A small toothed pulley sits on a motor shaft inside a robot's wrist. It has a flange on the motor's side only, because the belt is slipped on from the front. Something must then hold the pulley on the shaft and stop the belt from walking off.

From the pulley's web face, outwards: the web lies at the bottom of a recess 16 mm across and 4 mm deep. The shaft, 8 mm in diameter, ends 0.5 mm below the web face and has an M3 thread, 9 mm deep. The pulley measures 30.7 mm over its teeth and the belt's back runs at 34 mm diameter. A plastic cover lies 6 mm above the web face. Speeds reach 5,000 rpm. Each robot has two such drives, so plan for 2,400 a year.

One turned piece does both jobs: its spigot clamps the pulley and its rim is the missing flange.

The spigot, 15.8 mm in the 16 mm recess, bears on the web. The shaft ends 0.5 mm lower, so the screw pulls on the pulley and not on the shaft's end. The spigot is 4.1 mm long in a recess 4 mm deep, so the rim stays 0.1 mm clear of the pulley and takes none of the clamping force.

The rim is 35 mm across, just above the belt's back, and 1 mm thick. With only 6 mm below the cover, the M3 button head sinks into a 9 mm counterbore and the whole cap stands 5.1 mm high.

Every feature is round, so it comes complete off the lathe from 7075-T6 bar. It is then tumbled and anodised.

The part in build123d (millimetres):

```python
"""Pulley cap. Clamps a motor pulley, and is its outer flange."""

from build123d import *

LEAD = 0.5  # lead-in chamfer
CLEAR = {3: 3.4, 4: 4.5, 5: 5.5, 6: 6.6, 8: 9, 10: 11}
PULLEY_W = 10.5
PULLEY_RIM = 1
PULLEY_WEB = 6.5
PULLEY_RECESS = 16


def outline(plane, points, radius=0):
    with BuildSketch(plane) as sketch:
        Polygon(*(points if sum(a[0] * b[1] - a[1] * b[0] for a, b in zip(points, [*points[1:], points[0]])) > 0 else points[::-1]), align=None)
        if radius:
            fillet(sketch.vertices(), radius)
    return sketch.sketch


def turned(profile, plane=Plane.XY, mode=Mode.ADD):
    """Revolves corners (diameter, height) or (diameter, height, fillet) about the plane's normal."""
    with BuildSketch(Plane(plane.origin, plane.x_dir, -plane.y_dir)) as half:
        add(outline(Plane.XY, [(p[0] / 2, p[1]) for p in profile]))
        for d, h, radius in (p for p in profile if len(p) == 3):
            fillet(half.vertices().sort_by_distance((d / 2, h, 0))[0], radius)
    revolve(half.sketch, Axis(plane.origin, plane.z_dir), mode=mode)


CAP_H, CAP_SEAT = PULLEY_W - PULLEY_WEB + 0.1, 2
CAP_OUTSIDE = [(PULLEY_RECESS - 1.2, 0), (PULLEY_RECESS - 0.2, LEAD), (PULLEY_RECESS - 0.2, CAP_H), (35, CAP_H), (35, CAP_H + PULLEY_RIM)]
CAP_INSIDE = [(9, CAP_H + PULLEY_RIM), (9, CAP_SEAT), (CLEAR[3], CAP_SEAT), (CLEAR[3], 0)]

with BuildPart() as part:
    turned(CAP_OUTSIDE + CAP_INSIDE)

result = part.part
```
